This piece carries one motor of a quadcopter, and stores want a single spare that fits all four corners. Volume is 12,000 a year.

Take the motor axis as origin, with x outward. M3 screws clamp the root between two flat plates at (-106.7, -0.1) and (-85.3, -0.6). A third M3 screw, for the electronics, passes at (-93.6, 2.3). The four roots meet at x = -115, on the body's long and cross axes; the long axis lies 51.2° from the arm, towards +y. At the outer root screw there is 20 mm of width.

The motor has four M3 screws on a circle of 16 to 19 mm, and a 7 mm shaft clip below. It pulls 12 N upwards and may move 1 mm. Crashes put 100 N, up or down, on the outer end, which should meet a wall before the 28 mm motor does. Stay within 30 mm of the axis there. Motor wires are taped along the piece.

Stiffness and the crash load decide this piece. It is routed from 4 mm carbon and epoxy sheet, 55 GPa and 550 MPa along the fibres, which run along the arm. Phenolic laminate would bend several millimetres, so it serves only as a fit sample.

The weakest section is at the outer root screw, with a modulus of about 31 mm³. Thrust gives 12 × 85.3 / 31, or 33 MPa, and 0.6 mm of movement. The tip reaches 23.7 mm past the axis, so 100 N there gives about 350 MPa. In 3 mm sheet it would be about 630 MPa.

The root is mitred along both body axes, 0.15 mm short of each, so neighbours don't touch. Four slots at 45° take every motor circle from 16 to 19 mm, round an 8 mm hole for the clip. Both faces have the same 0.4 mm chamfer: the arm can be turned over for the other hand, and no sharp edge meets the wires.

The model, in build123d:

```python
"""Arm."""

import math
from build123d import *

ARM_T = 4
SCREW_HOLE = 3.2  # ISO 273, fine series
DIAGONAL = 230
ARM_ANGLE = 51.2  # from the long axis
INNER_SCREW = (5.1, 6.5)
OUTER_SCREW = (18.1, 23.5)
STACK = 30.5  # flight controller pattern, 30.5 x 30.5 M3
STACK_SCREW = (STACK / 2, STACK / 2)
ROOT_HOLES = [INNER_SCREW, STACK_SCREW, OUTER_SCREW]  # all three run through the whole sandwich
ARM_L = DIAGONAL / 2
ARM_W = 14
ARM_ROOT_W = 15.5
ARM_CHAMFER = 0.4
ROOT_GAP = 0.3  # between the mitres of neighbouring roots
ROOT_TIP_R = 4
ROOT_CORNER_R = 1
PAD_FLANK = [(-17.3, ARM_W / 2, 18), (-10.2, 11.2, 1.5), (-4.6, 11.2, 1.5), (-2.1, 8.5, 1.2), (2.2, 8.5, 1.2), (5.1, 11.5, 1.5)]
HOOK = [(19.1, 9.1, 1.2), (24.3, 0.4, 0.8), (14.3, 0.4, 1.2), (10.7, -10.4, 1.2)]
HOOK_WINDOW = [(9.3, 3.1, 1.1), (20.3, 3.1, 1.1), (18.1, 6.5, 1.1), (13.7, 7.3, 1.5)]
MOTOR_BORE = 8
MOTOR_CIRCLES = (16, 19)  # M3 motor bases 16 x 16 and 16 x 19
MOTOR_SLOT_W = SCREW_HOLE


def flipped(corners):
    """The same corners on the other side of the arm's x axis, in the opposite order."""
    return [(x, -y, *rest) for x, y, *rest in reversed(corners)]


def on_arm(x, y):
    """A point of the frame in the coordinates of the arm that lies over it."""
    point = Vector(x, y).rotate(Axis.Z, -ARM_ANGLE)
    return point.X - ARM_L, -point.Y


def shape(corners):
    """A polygon whose corners each have their own radius."""
    with BuildSketch() as sketch:
        turning = sum(a[0] * b[1] - a[1] * b[0] for a, b in zip(corners, corners[1:] + corners[:1]))
        Polygon(*[corner[:2] for corner in (corners if turning > 0 else corners[::-1])], align=None)
        for x, y, radius in corners:
            if radius:
                fillet(sketch.vertices().sort_by_distance((x, y, 0))[0], radius)
    return sketch.sketch


mitre, angle = ROOT_GAP / 2, math.radians(ARM_ANGLE)
root = [(*on_arm(mitre, ARM_ROOT_W / 2 / math.cos(angle)), ROOT_CORNER_R),
        (*on_arm(mitre, mitre), ROOT_TIP_R),
        (*on_arm(ARM_ROOT_W / 2 / math.sin(angle), mitre), ROOT_CORNER_R)]
with BuildPart() as arm:
    extrude(shape(root + PAD_FLANK + HOOK + flipped(PAD_FLANK)), ARM_T)
    chamfer(arm.edges().filter_by(Plane.XY), ARM_CHAMFER)
    with BuildSketch():
        Circle(MOTOR_BORE / 2)
        with PolarLocations(sum(MOTOR_CIRCLES) / 4, 4, start_angle=45):
            SlotCenterToCenter((MOTOR_CIRCLES[1] - MOTOR_CIRCLES[0]) / 2, MOTOR_SLOT_W)
        add(shape(HOOK_WINDOW))
    extrude(amount=ARM_T, mode=Mode.SUBTRACT)
    with Locations(*[on_arm(*hole) for hole in ROOT_HOLES]):
        Hole(SCREW_HOLE / 2)

result = arm.part
```
